Each of three of these, 90,000 a year, turns one number drum of a reel's counter and runs on a 2 mm axle, 11.2 mm from the drums' axis. Heights are from the top of the lower drum's rim. The rim's top 1.2 mm, radius 8.5 mm, has one notch, and must lock the pinion except as the notch passes. Two teeth on that drum, from 0 to 1 mm, then move the pinion, which must turn the next drum 36° by its 20-tooth gear (module 0.8, 25°) from 2.7 to 4 mm. The lowest pinion is driven instead by an eight-tooth gear 6.4 mm away. At reset the pinions swing out of mesh and back, while a springy leaf, 1.75 mm from the axle's centre at 4.1 to 5.7 mm, and 130° anticlockwise from the drums' axis as seen from above, must keep each of the upper two from turning. Each has −0.8 to 6.2 mm to itself.

At 11.2 mm from a 20-tooth gear of module 0.8, the pinion has eight teeth. The lower drum's two teeth move it by two, a quarter turn, and that moves the next drum two teeth of twenty: 36°.

For the lock, every other tooth is cut back over the lowest 1.1 mm. The rim comes within 2.7 mm of the pinion's axis, and the short teeth end at 2.25 mm, so they clear it. Two long teeth then straddle the rim and can't turn until the notch comes.

Above the 4.5 mm of teeth is a 3.4 mm square. The leaf lies on one flat of it, with 0.05 mm clearance, and keeps the quarter-turn position while the pinion is out of mesh. The square's flats face the same ways as the long teeth, so one is 135° round, 5° from the leaf's line. The pinion must turn about 3° to lie clear of the leaf, and the lock leaves it nearly 4° of play. The teeth are nearly pointed, about 0.26 mm at the tip, so they slip back between the drum's teeth.

It is moulded in nylon, 6.95 mm long with a 2.2 mm bore.

CAD program (OpenSCAD, mm):

```openscad
// Carry pinion. Its lower end is at z = 0, 0.8 mm under the top of the lower
// drum's rim, and between carries +x points to the drums' axis. Eight teeth;
// every other one is long, and rests on the lower drum's rim between carries.
// A leaf on its square keeps it so during a reset.

$fn = 96;

PLAY = 0.2;
COARSE = 0.8;
CARRY_N = 8;
DRUM_PITCH = 7;
AXLE_D = 2;
LOCK_W = 1.2;
CARRY_R = 3.95;
CARRY_W = 4.5;
SQUARE = [4.4, 3.4];

ARC_STEPS = 8;
eps = 0.01;

function polar(r, angle) = r * [cos(angle), sin(angle)];

// Points of the arc from a through b to c, less than half a turn, without a itself.
function arc(a, b, c) =
    let (
        u = b - a,
        v = c - a,
        centre = a + [v.y * (u * u) - u.y * (v * v), u.x * (v * v) - v.x * (u * u)] / (2 * cross(u, v)),
        r = norm(a - centre),
        start = atan2(a.y - centre.y, a.x - centre.x),
        end = atan2(c.y - centre.y, c.x - centre.x),
        sweep = (end - start + 540) % 360 - 180
    )
    [for (i = [1 : ARC_STEPS]) centre + polar(r, start + sweep * i / ARC_STEPS)];

function involute(t) = tan(t) - t * PI / 180;

// Involute spur teeth, the first on +x.
module teeth(mod, count, tip, pressure = 20, backlash = 0.12) {
    pitch = mod * count / 2;
    base = pitch * cos(pressure);
    root = pitch - mod * 1.25;
    thickness = mod * (PI / 2 - backlash);
    function half(r) = 180 / PI
        * (thickness / (2 * pitch) + involute(pressure) - involute(acos(min(base / r, 1))));
    foot = max(base, root);
    step = 360 / count;
    flank = (foot + tip) / 2;

    polygon([
        for (k = [0 : count - 1])
            let (middle = k * step)
            each [
                if (foot > root) polar(foot, middle - half(foot)),
                each arc(polar(foot, middle - half(foot)),
                         polar(flank, middle - half(flank)),
                         polar(tip, middle - half(tip))),
                each arc(polar(tip, middle - half(tip)),
                         polar(tip, middle),
                         polar(tip, middle + half(tip))),
                each arc(polar(tip, middle + half(tip)),
                         polar(flank, middle + half(flank)),
                         polar(foot, middle + half(foot))),
                if (foot > root) polar(root, middle + half(foot)),
                each arc(polar(root, middle + half(foot)),
                         polar(root, middle + step / 2),
                         polar(root, middle + step - half(foot)))
            ]
    ]);
}

module pinion() {
    difference() {
        linear_extrude(CARRY_W)
            teeth(COARSE, CARRY_N, tip = CARRY_R, pressure = 25);

        for (k = [0 : 2 : CARRY_N - 1])
            rotate(45 * k)
                translate([0, 0, -eps])
                    linear_extrude(LOCK_W - 0.1 + eps)
                        polygon([polar(2.25, -22), polar(5, -22), polar(5, 22), polar(2.25, 22)]);
    }
}

square_h = DRUM_PITCH - 0.05 - CARRY_W;

module square_end() {
    translate([0, 0, CARRY_W - eps])
        linear_extrude(square_h + eps)
            intersection() {
                rotate(45) square(SQUARE[1], center = true);
                circle(d = SQUARE[0]);
            }
}

difference() {
    union() {
        pinion();
        square_end();
    }
    translate([0, 0, -eps])
        cylinder(d = AXLE_D + PLAY, h = DRUM_PITCH + 2 * eps);
}
```
